Leads run from a robot's fixed frame to parts that swing or rise, and hang there in free loops. A small holder on top of a post fixes the frame end of each loop.
- The post has an M5 thread in its end and is 8 across flats. The screw's head is 9.5 across.
- Leads to hold, upright, by place: ⌀8 and ⌀5 at two posts, ⌀7 and ⌀5 at the third, a single ⌀5 at the fourth. One design should serve all four.
- The loops move with a 60 mm lift stroke and with wheels that rise and fall 9 mm, all day. The holder must not cut or chafe the rubber sheaths.
- Leads go in and come out by hand, without undoing the post's screw.
- Four a robot, 2,000 a year.

A lead should snap in by hand and stay put while its loop moves. I cut open seats in a flat plate: each seat has the lead's own diameter, and its mouth is 1.5 mm narrower, so the soft sheath squeezes through and can't fall out sideways. Lengthwise the seat alone doesn't hold it: a seat of the lead's own size doesn't squeeze the sheath, and the moving loop could draw the lead through. Each lead therefore gets two cable ties, pulled tight round it alone, one against each face of the plate. Their bands are about 1 mm thick, so they reach past the seat's rounded edge and can't slip in. They stay on the lead when it is snapped out.

Acetal, 3 mm thick, is smooth, but a lead that bends over a square edge all day would chafe. The edges of all seats and mouths are therefore rounded by 0.5 mm on both faces, and the rest of the outline with them, so that the cutter follows one path. Over the 2 mm between, the seats and mouths keep their full size. The laser cuts the outline in one pass and the rounding is a short second step, so even 2,000 a year call for no mould.

One plate, 36 × 30 mm, serves all four posts. The ⌀8 and ⌀5 seats lie side by side, 20 mm apart. The ⌀7 seat lies behind the ⌀8 one and is reached through it, since no post needs both. The seats lie 10 mm to the side of the screw and 16 or 8 mm ahead of it, which keeps them clear of its head. A plain 5.5 mm hole takes the screw.

The model, in CadQuery:

```python
"""Lead holder. A motor lead and an encoder or sensor lead snap into it where their free loops end.
Two cable ties on each lead, one against each face, keep it from sliding through."""

import math

import cadquery as cq

HOLDER_T = 3
HOLDER_REACH = 16
HOLDER_PITCH = 20
HOLDER_EDGE_R = 0.5  # the leads bend over these edges
WHEEL_LEAD_D, MOTOR_LEAD_D = 8, 7
HOLDER_SLOTS = [((-HOLDER_PITCH / 2, HOLDER_REACH), WHEEL_LEAD_D), ((HOLDER_PITCH / 2, HOLDER_REACH), 5), ((-HOLDER_PITCH / 2, HOLDER_REACH / 2), MOTOR_LEAD_D)]
CLEAR = {3: 3.4, 4: 4.5, 5: 5.5, 6: 6.6, 8: 9, 10: 11}

part = (
    cq.Workplane("XY")
    .center(0, HOLDER_REACH / 2 - 1)
    .rect(HOLDER_PITCH + 16, HOLDER_REACH + 14)
    .extrude(HOLDER_T)
    .edges("|Z")
    .fillet(3)
)
for (x, y), d in HOLDER_SLOTS:
    w = (d - 1.5) / 2
    h = math.sqrt((d / 2) ** 2 - w**2)  # the mouth meets the seat this far above its centre
    slot = (
        cq.Workplane("XY")
        .moveTo(x - w, y + 8)
        .lineTo(x - w, y + h)
        .threePointArc((x, y - d / 2), (x + w, y + h))
        .lineTo(x + w, y + 8)
        .close()
        .extrude(HOLDER_T)
    )
    part = part.cut(slot)

# The outline of each face takes in the seats and mouths, but not the screw's hole
part = part.faces("|Z").edges().fillet(HOLDER_EDGE_R)
part = part.faces(">Z").workplane(origin=(0, 0, 0)).hole(CLEAR[5])

result = part
```
